Hard tray of a rugged tablet case, 30,000 a year. Datum: centre of the tablet's back, seen from behind, z towards you.

- Tablet: 120 x 198 x 9, corners R9. Lens 13 across at (-51.3, 88.7). Sockets at x 23 (top) and 0 (bottom), speakers at x -24, left keys at y 20, 40, 54, z -4.5.
- A hand disc turns in it: rim 98.4 across, z 5.3 to 8.5; hub 93.4; flange 101, top at z 3.0. Four sprung bumps, radius 1.5, must click every 30°. Outward pull 150 N.
- Front frame: ten looped clips, 0.2 off walls at x ±62.1 (y -60, -10, 68.5) and y ±101.1 (x ±44). Loops are 5.6 wide and catch at z -0.4.
- Rubber skin: four headed studs, necks 16 x 3, at (±45, ±52), 45° across the diagonals; its long sides need hooking. Its plungers, 5 x 1.8, reach through the left wall to the keys, which stand 0.6 proud; plugs 14.4 wide on its flaps wedge in the openings at the sockets.
- Four foam pads, 10 x 16 x 1.5, corners R2, stick inside the floor at (±53, ±35); the tablet squeezes them to 1 mm.
- 2 mm shoulder cord at the three free corners, 150 N each.

The tray must hold a running fit and take 150 N at the disc and at each cord, so it is polycarbonate, injection moulded, with walls 1.8 mm thick at the root and a 1.9 mm floor.

A bevelled ring carries a ledge from z 3.15 to 5.15 with a 94 mm bore. That leaves 0.15 mm to the rim and to the flange, and 0.3 round the hub. The ring is cored from inside to keep its wall even. Twelve notches, 0.5 deep, make the clicks.

Ten barbs, 5 wide and 1 proud, have long ramps for the clips to ride up. Openings in the rails let steel form the catches on the long sides.

Each cord passes under an arched bar, 4.4 wide and 3 thick in the middle, over an 8.4 mm span: 150 x 8.4 / 4 / 6.2 = 51 MPa, below yield at about 60. Its underside is at z 2.6, which clears the cord, and its lower edges are rounded.

Rails with a rib beneath hook the skin's sides. The stud slots widen inside so that the heads can spring out.

The part in CadQuery (millimetres):

```python
"""Shell."""

from math import cos, pi, radians, tan
import cadquery as cq

TABLET_W, TABLET_H, TABLET_T, TABLET_R = 120, 198, 9, 9
CAMERA_AT = (-51.3, 88.7)
JACK_X, USB_X = 23, 0
PORT_Z = -TABLET_T / 2  # sockets, speakers and keys lie halfway through the tablet
KEY_YS = (20, 40, 54)
KEY_L = 9
SPEAKER_X = -24
SPEAKER_L = 14
CASE_W = 137
CASE_H = 214
BACK_Z, BACK_R = 4.5, 2.5
FRONT_Z = -13.5
FRONT_R = 7
WAIST_Z = FRONT_Z + FRONT_R
SIDE_BAND = (58, 73.5, 78.5)  # sunk band: inner edge, half length there, half length at the rim
BAND_Z, BAND_SLOPE, BAND_SUNK, BAND_R = 3.9, 5, 1, 2.3
FLAPS = ((1, JACK_X, 20.5), (-1, USB_X, 19))  # end, middle, slit to slit
KEY_GROOVE = 1.5
PLUNGER_L = 5
PLUNGER_W = 1.8
PLUNGER_PLAY = 0.6
STUD_X, STUD_Y, STUD_L, STUD_W, STUD_ANGLE = 45, 52, 16, 3, 45  # studs that button the skin into the shell
STUD_RECESS, STUD_HEAD_Z = 0.6, 1.2  # room in the floor for the head to spring out
DRAFT, PLAY, WALL, GAP, ROOT_R = 1, 0.3, 1.8, 0.1, 0.5
FLOOR_Z, FLOOR_TOP, FLOOR_R = 0.4, 2.3, 2
WALL_END, LEAD = GAP - TABLET_T, 0.6  # the frame seats on the wall; chamfer of the lead-ins
SHELL_X, SHELL_Y, SHELL_R = (size + PLAY + WALL for size in (TABLET_W / 2, TABLET_H / 2, TABLET_R))
RAIL_X, RAIL_Z, RAIL_L = 65.5, 0.2, 152
RAIL_WEB = 1.5  # ties the rail to the wall
RAIL_RIB = 1.2  # a rib under the rail holds the skin's side in
RING_FOOT_R, RING_TOP_R, RING_BORE_R, DISC_Z = 54, 50.4, 49.5, 8.5
LEDGE_R, LEDGE_Z, LEDGE_TOP = 47, 3.15, 5.15
RING_CORE = ((50.9, LEDGE_Z), (51, 5.2), (51.5, 5.2), (52.4, 4.1), (52.5, FLOOR_Z))
NOTCHES, NOTCH_DEPTH = 12, 0.5  # in the ledge's bore
ANCHOR_X, ANCHOR_Y, ANCHOR_ANGLE = 49.5, 84.5, 50
ANCHOR_L, ANCHOR_W, ANCHOR_RIM, ANCHOR_Z = 20, 12.4, 2, 4.2
BAR_L, BAR_W, BAR_TOP = 11, 4.4, 5.6
BAR_Z, BAR_R = 2.6, 0.8  # leaves room for a 2 mm cord over the tablet, and is rounded for it
SHELL_CAMERA_D = 17.5
PORT_W, PORT_DEPTH = 14, 4  # clears a USB-C plug of 12.35 x 6.5 and a 3.5 mm jack plug
NOTCH_Z, KEY_ROOM = -2.5, 0.7  # foot of the speakers' notches; the wall steps out round the tablet's keys
PAD_W, PAD_H, PAD_R, PAD_X, PAD_Y = 10, 16, 2, 53, 35
PAD_SEAT = 1
CLIP_YS, CLIP_XS = (-60, -10, 68.5), (-44, 44)  # uneven, so that the frame goes on one way round only
CLIP_W = 11
CLIP_T = 1.4
CLIP_GAP = 0.2
BARB_W, BARB_H, BARB_Z, BARB_LAND, BARB_RAMP = 5, 1, -0.4, 0.5, 4
BARB_SLOPE = 30  # the skin keeps the clips shut; with it off, a nail lifts them or the frame peels off
BARB_TIP_Z = BARB_Z - (BARB_H - CLIP_GAP) * tan(radians(BARB_SLOPE))
BUMP_ANGLE = 60
BUMP_R = 1.5
SIDES = (1, -1)


def place(x, y, angle=0):
    """A place on the floor, turned about z."""
    return cq.Location((x, y, 0), (0, 0, 1), angle)


ANCHORS = [place(sx * ANCHOR_X, sy * ANCHOR_Y, sx * sy * ANCHOR_ANGLE) for sx, sy in ((1, 1), (1, -1), (-1, -1))]
STUDS = [place(sx * STUD_X, sy * STUD_Y, -sx * sy * STUD_ANGLE) for sx in SIDES for sy in SIDES]
PADS = [place(sx * PAD_X, sy * PAD_Y) for sx in SIDES for sy in SIDES]
KEYS = [(y, PORT_Z) for y in KEY_YS]
KEYS_Y, KEYS_L = (KEY_YS[0] + KEY_YS[-1]) / 2, KEY_YS[-1] - KEY_YS[0] + KEY_L + 3 * KEY_GROOVE
CLIPS = [place(s * SHELL_X, y, 90 - 90 * s) for s in SIDES for y in CLIP_YS]  # on the wall, x pointing outward
CLIPS += [place(x, s * SHELL_Y, 90 * s) for s in SIDES for x in CLIP_XS]


def copies(part, places):
    """The part, repeated at each place."""
    return cq.Workplane(obj=cq.Compound.makeCompound([part.val().moved(at) for at in places]))


def block(width, height, z0, z1, taper=0, radius=0):
    """A block of this size at z0, drawn out to z1; it narrows on the way by the taper."""
    if taper < 0:  # drawn from its wide end
        grow = abs(z1 - z0) * tan(radians(-taper))
        return block(width + 2 * grow, height + 2 * grow, z1, z0, -taper, radius + grow if radius else 0)
    outline = cq.Sketch().rect(width, height)
    if radius:
        outline = outline.vertices().fillet(radius).reset()
    return cq.Workplane("XY", origin=(0, 0, z0)).placeSketch(outline).extrude(z1 - z0, taper=taper)


def slab(z0, z1, grow=0, taper=0):
    """The shell's outline, grown all round, from z0 to z1."""
    return block(2 * (SHELL_X + grow), 2 * (SHELL_Y + grow), z0, z1, taper, SHELL_R + grow)


def band():
    """The space under the sunk, sloping band of one long side."""
    inner = SIDE_BAND[0] - BACK_R
    edge = CASE_W / 2 - BAND_SUNK
    edge_z = BAND_Z - (edge - inner) * tan(radians(BAND_SLOPE))
    return (
        cq.Workplane("XZ")
        .polyline([(inner, BAND_Z), (edge, edge_z), (edge, WAIST_Z), (inner, WAIST_Z)])
        .close()
        .extrude(CASE_H / 2, both=True)
        .edges("|Y").edges(">X").edges(">Z")
        .fillet(BAND_R)
    )


def tray():
    """The outside of the shell's floor and walls."""
    floor = slab(RAIL_Z, FLOOR_TOP).faces(">Z").edges().fillet(FLOOR_R)
    walls = slab(RAIL_Z, WALL_END, taper=DRAFT / 2).faces("<Z").edges().chamfer(LEAD)
    key_wall = block(WALL, KEYS_L + 2 * WALL, RAIL_Z, WALL_END, DRAFT / 2)
    return floor.union(walls).union(key_wall.translate((WALL / 2 - SHELL_X - KEY_ROOM, KEYS_Y, 0)))


def rails():
    """The glossy rails along the back edge of each long side."""
    root, web_top = SHELL_X - WALL / 2, RAIL_Z + RAIL_WEB
    rib = RAIL_RIB / 2
    rib_foot = rib - RAIL_RIB * tan(radians(3 * DRAFT))
    return (
        cq.Workplane("XZ")
        .polyline([
            (root, RAIL_Z),
            (RAIL_X - rib, RAIL_Z), (RAIL_X - rib_foot, RAIL_Z - RAIL_RIB),
            (RAIL_X + rib_foot, RAIL_Z - RAIL_RIB), (RAIL_X + rib, RAIL_Z),
            (CASE_W, RAIL_Z), (CASE_W, BACK_Z), (RAIL_X, BACK_Z), (RAIL_X, web_top), (root, web_top),
        ])
        .close()
        .extrude(RAIL_L / 2, both=True)
        .intersect(band())
        .mirror("YZ", union=True)
    )


def barb_reliefs():
    """Room behind each barb for the clip's tip to spring out, for a nail, and for the steel that forms the catch."""
    width = BARB_H + CLIP_T + PLAY
    relief = block(width, CLIP_W + 2 * PLAY, BARB_TIP_Z, BACK_Z, -DRAFT)
    return copies(relief.translate((width / 2 - GAP, 0, 0)), CLIPS)


def stud_slots():
    """The slots in the shell's floor for the skin's studs, with room for their heads."""
    floor = cq.Workplane("XY", origin=(0, 0, FLOOR_Z))
    slot = floor.slot2D(STUD_L, STUD_W).extrude(FLOOR_TOP - FLOOR_Z)
    head = floor.slot2D(STUD_L + 2 * STUD_RECESS, STUD_W + 2 * STUD_RECESS).extrude(STUD_HEAD_Z - FLOOR_Z)
    return copies(slot.union(head), STUDS)


def key_windows():
    """The holes in the shell's wall that the plungers pass through."""
    return (
        cq.Workplane("YZ", origin=(-CASE_W / 2, 0, 0))
        .pushPoints(KEYS)
        .slot2D(PLUNGER_L + 4 * PLUNGER_PLAY, PLUNGER_W + 2 * PLUNGER_PLAY)
        .extrude((CASE_W - TABLET_W) / 2)
    )


def anchor():
    """An oval collar with an arched bar for the cord of a shoulder strap."""
    collar = (
        cq.Workplane("XY", origin=(0, 0, FLOOR_TOP))
        .slot2D(ANCHOR_L, ANCHOR_W)
        .slot2D(ANCHOR_L - 2 * ANCHOR_RIM, ANCHOR_W - 2 * ANCHOR_RIM)
        .extrude(ANCHOR_Z - FLOOR_TOP)
        .faces(">Z").edges()
        .fillet(ANCHOR_RIM / 4)
    )
    bar = (
        cq.Workplane("YZ")
        .moveTo(-BAR_L / 2, ANCHOR_Z)
        .lineTo(-BAR_L / 2, BAR_Z)
        .lineTo(BAR_L / 2, BAR_Z)
        .lineTo(BAR_L / 2, ANCHOR_Z)
        .threePointArc((0, BAR_TOP), (-BAR_L / 2, ANCHOR_Z))
        .close()
        .extrude(BAR_W / 2, both=True)
        .faces("<Z").edges("|Y")
        .fillet(BAR_R)
    )
    return collar.union(bar)


cavity = slab(FLOOR_Z, FRONT_Z, -WALL, -DRAFT / 2).faces(">Z").edges().fillet(ROOT_R)
shell = tray().union(rails()).cut(cavity)

# Openings in the floor, and the anchors
floor_plane = cq.Workplane("XY", origin=(0, 0, FLOOR_Z))
ring_hole = floor_plane.circle(RING_FOOT_R).extrude(FLOOR_TOP - FLOOR_Z)
camera_hole = floor_plane.moveTo(*CAMERA_AT).circle(SHELL_CAMERA_D / 2).extrude(FLOOR_TOP - FLOOR_Z)
anchor_hole = floor_plane.slot2D(ANCHOR_L - 2 * ANCHOR_RIM, ANCHOR_W - 2 * ANCHOR_RIM).extrude(FLOOR_TOP - FLOOR_Z)
shell = shell.cut(ring_hole).cut(camera_hole).cut(copies(anchor_hole, ANCHORS))
shell = shell.cut(stud_slots())
shell = shell.union(copies(anchor(), ANCHORS))

# Seats for the pads
pad_seat = block(PAD_W + 2 * PLAY, PAD_H + 2 * PLAY, FLOOR_Z, PAD_SEAT, radius=PAD_R + PLAY)
shell = shell.cut(copies(pad_seat, PADS))

# Bevelled ring, cored from inside, with the ledge that the rotor runs on
mouth = RING_BORE_R + (DISC_Z - LEDGE_TOP) * tan(radians(DRAFT))
ring = cq.Sketch().polygon([
    (LEDGE_R, LEDGE_Z + LEAD), (LEDGE_R + LEAD, LEDGE_Z), *RING_CORE,
    (RING_FOOT_R, FLOOR_Z), (RING_FOOT_R, BACK_Z), (RING_TOP_R, DISC_Z),
    (mouth, DISC_Z), (RING_BORE_R, LEDGE_TOP), (LEDGE_R, LEDGE_TOP), (LEDGE_R, LEDGE_Z + LEAD),
])
for x, z in ((RING_TOP_R, DISC_Z), RING_CORE[2], RING_CORE[3]):
    ring = ring.vertices(cq.selectors.NearestToPointSelector((x, z, 0))).fillet(ROOT_R).reset()
shell = shell.union(cq.Workplane("XZ").placeSketch(ring).revolve(360, (0, 0, 0), (0, 1, 0)))

# Detent notches
notch = (
    cq.Workplane("XY", origin=(0, 0, LEDGE_Z))
    .polygon(8, 2 * BUMP_R / cos(pi / 8))
    .extrude(LEDGE_TOP - LEDGE_Z)
    .rotate((0, 0, 0), (0, 0, 1), 22.5)
    .translate((LEDGE_R + NOTCH_DEPTH - BUMP_R, 0, 0))
)
shell = shell.cut(copies(notch, [place(0, 0, BUMP_ANGLE + i * 360 / NOTCHES) for i in range(NOTCHES)]))

# Ramped barbs for the frame's clips
barb = (
    cq.Workplane("XZ")
    .polyline([(CLIP_GAP, BARB_Z), (-PLAY, BARB_Z), (-PLAY, BARB_Z - BARB_RAMP), (BARB_H, BARB_TIP_Z - BARB_LAND),
               (BARB_H, BARB_TIP_Z)])
    .close()
    .extrude(BARB_W / 2, both=True)
)
shell = shell.cut(barb_reliefs()).union(copies(barb, CLIPS))

# Notches for sockets and speakers; a channel and windows for the keys
port_notch = block(PORT_W, 2 * PORT_DEPTH, FLOOR_TOP, FRONT_Z, -DRAFT / 2)
speaker_notch = block(SPEAKER_L, 4 * WALL, NOTCH_Z, FRONT_Z, -DRAFT)
key_channel = block(2 * KEY_ROOM, KEYS_L, NOTCH_Z, FRONT_Z, -DRAFT / 2)
shell = (
    shell
    .cut(copies(port_notch, [place(x, end * SHELL_Y) for end, x, _ in FLAPS]))
    .cut(copies(speaker_notch, [place(SPEAKER_X, s * SHELL_Y) for s in SIDES]))
    .cut(key_channel.translate((WALL - SHELL_X, KEYS_Y, 0)))
    .cut(key_windows())
)

result = shell
```
